A sprung roller on this cam makes a three-position switch snap over and stay put. Millimetres from the shaft axis, heights from the chassis:

- Rest positions at 0 and ±60°. The cam must centre the shaft at 0 and press it against fixed stops at ±60°.
- From each rest the shaft is wound for 30°, then the spring throws it 30°, with at least 1.3 J.
- Roller: 13 diameter, 7 wide, mid-height 16.5. Its centre rests 32.4 out and may rise 9. The spring gives 113 N at rest and 10.3 N/mm more.
- Shaft: 9.95, flats 7.95 apart, facing the roller at 0.
- A spacer ends at height 13.35; a slider starts at 23.
- The cam carries a hardened 6 mm crank pin, 26 out, 30° clockwise of the roller at 0, seen from the front. It drives that slider.
- If a contact welds, 18 N m by hand reaches the pin.
- 2,000 changes; 1,500 cams yearly.

The profile has crests at ±30° and rests at 0 and ±60°. Convex flanks of 16.9 mm radius rise to crests rounded to 3 mm, 34.8 mm from the axis. They lift the roller's centre 8.9 mm, from 32.4 to 41.3 mm, which stores (113 + 205) / 2 x 0.0089 = 1.4 J.

At 0 the roller bears on two flanks and clears the rounded valley floor by 1.1 mm, so it centres the shaft. At ±60° there is only the inner flank, so the roller keeps pushing the shaft onto its stop. Behind the shaft, where the roller never comes, the outline is cut short.

The crank pin is pressed into a 5.97 mm hole below one crest, with at least 5 mm of metal all round it. A welded contact puts 18 / 0.026 = 690 N on it. The same torque loads the edges of the shaft's flats to 18,000 / (2/3 x 3² x 6.35) = 470 MPa. That calls for tempered 42CrMo4, laser cut from 6.35 mm plate, then drilled, reamed for the pin and broached.

The model, in build123d:

```python
"""Snap cam. Past either crest the sprung roller throws the shaft on: into the valley at 0, or against the stop at 60 degrees either way.

z = 0 is the cam's rear face, at height 13.35 from the chassis. The roller lies on +x when the shaft is at 0.
"""

from math import cos, radians, sin
from build123d import *

HEAVY = 6.35
THROW, CRANK, PIN_D, PRESS_FIT = 60, 26, 6, 0.03
SHAFT_D = 10
SHAFT_FLATS = 8
LOBE_RADII = (23, 30.5, 35)
UP = (Align.CENTER, Align.CENTER, Align.MIN)
CUT = Mode.SUBTRACT


def rod(d, z0, z1, places=((0, 0),), mode=Mode.ADD):
    with Locations(*places), Locations((0, 0, z0)):
        Cylinder(d / 2, z1 - z0, align=UP, mode=mode)


def bore(d, z0, z1, places=((0, 0),)):
    rod(d, z0, z1, places, CUT)


def polar(r, angle):
    return r * cos(radians(angle)), r * sin(radians(angle))


def double_d(d=SHAFT_D, flats=SHAFT_FLATS):
    with BuildSketch() as shape:
        Circle(d / 2)
        Rectangle(flats, d, mode=Mode.INTERSECT)
    return shape.sketch


FLANK = Edge.make_three_point_arc(*[polar(r, i * THROW / 4) for i, r in enumerate(LOBE_RADII)])

flanks = [edge.rotate(Axis.Z, a) for edge, turns in ((FLANK, (-THROW, 0)), (FLANK.mirror(Plane.XZ), (0, THROW))) for a in turns]
with BuildPart() as cam:
    with BuildSketch() as outline:
        with BuildLine():
            add(flanks)
            Polyline(polar(LOBE_RADII[0], THROW), (-10, 8), (-10, -8), polar(LOBE_RADII[0], -THROW))
        make_face()
        fillet(outline.vertices(), 3)
        add(double_d(), mode=CUT)
    extrude(amount=HEAVY)
    bore(PIN_D - PRESS_FIT, 0, HEAVY, [polar(CRANK, -THROW / 2)])

result = cam.part
```
